A shaft is needed to carry the drive of a robot's tool flange from a motor at the elbow to the wrist, inside another rotating tube with a 23 mm bore. At each end it joins a hardened splined muff, 20 mm outside, with a plain 16 mm bore 29 mm deep; the muffs' inner ends face each other 564.5 mm apart, and their outer mouths, where the shaft line is supported, are 676.5 mm apart. A screw head of 8.5 mm stands up to 2 mm inside the rear end. It passes 13 N m at peak in both directions at up to 1,950 rpm, without play and without touching the outer tube. Each year takes 1,500.

Whirling and the outer tube's bore settle the diameter. A 20 mm tube leaves 1.5 mm of clearance all round. With a 10 mm bore over 676.5 mm of span it would whirl at about 5,900 rpm, three times its top speed. The bore also makes room for the screw head.

Straightened precision tube in C45 is used as it comes over most of its length; only the ends are turned and ground. Each spigot is 25 mm long and 16.03 mm across, so the muff shrinks on with 0.03 mm of interference. That holds about 69 N m at a friction of 0.12, five times the peak, and has no play when the drive reverses. The shoulders stand 564.5 mm apart and locate the muffs, whose outside runs flush with the tube.

Shear in the spigots is only about 19 MPa, so no hardening is needed. The whole tube is 614.5 mm long.

The model, in OpenSCAD:

```openscad
// J6 drive tube, which drives the tool flange; z runs forward along the shaft line from abreast of the elbow's axis, and the tube's rear end is at z = 171.

$fn = 96;

LEAD_IN = 0.5;

WRIST_MOTOR_FACE = 88;

SHRINK_FIT = 0.03;
COUPLING_HUB = 52;

// A hardened sleeve that is shrunk onto each of the drive tube's spigots
MUFF_D = 20;
MUFF_LENGTH = 56;
MUFF_SPIGOT = 16;
MUFF_SPIGOT_LENGTH = 25;

J6_MOUTHS = [WRIST_MOTOR_FACE + COUPLING_HUB, 816.5];
J6_TUBE_BORE = 10;

// The levels of the tube's ends and shoulders
rear = J6_MOUTHS[0] + MUFF_LENGTH;
start = rear - MUFF_SPIGOT_LENGTH;
front = J6_MOUTHS[1] - MUFF_LENGTH;
end = front + MUFF_SPIGOT_LENGTH;

module j6_tube() {
    bore = J6_TUBE_BORE / 2;
    spigot = (MUFF_SPIGOT + SHRINK_FIT) / 2;
    body = MUFF_D / 2;

    rotate_extrude()
        polygon([
            [bore, start],
            // rear spigot
            [spigot - LEAD_IN, start],
            [spigot, start + LEAD_IN],
            [spigot, rear],
            // body, with a lead-in on each edge
            [body - LEAD_IN, rear],
            [body, rear + LEAD_IN],
            [body, front - LEAD_IN],
            [body - LEAD_IN, front],
            // front spigot
            [spigot, front],
            [spigot, end - LEAD_IN],
            [spigot - LEAD_IN, end],
            [bore, end]
        ]);
}

j6_tube();
```
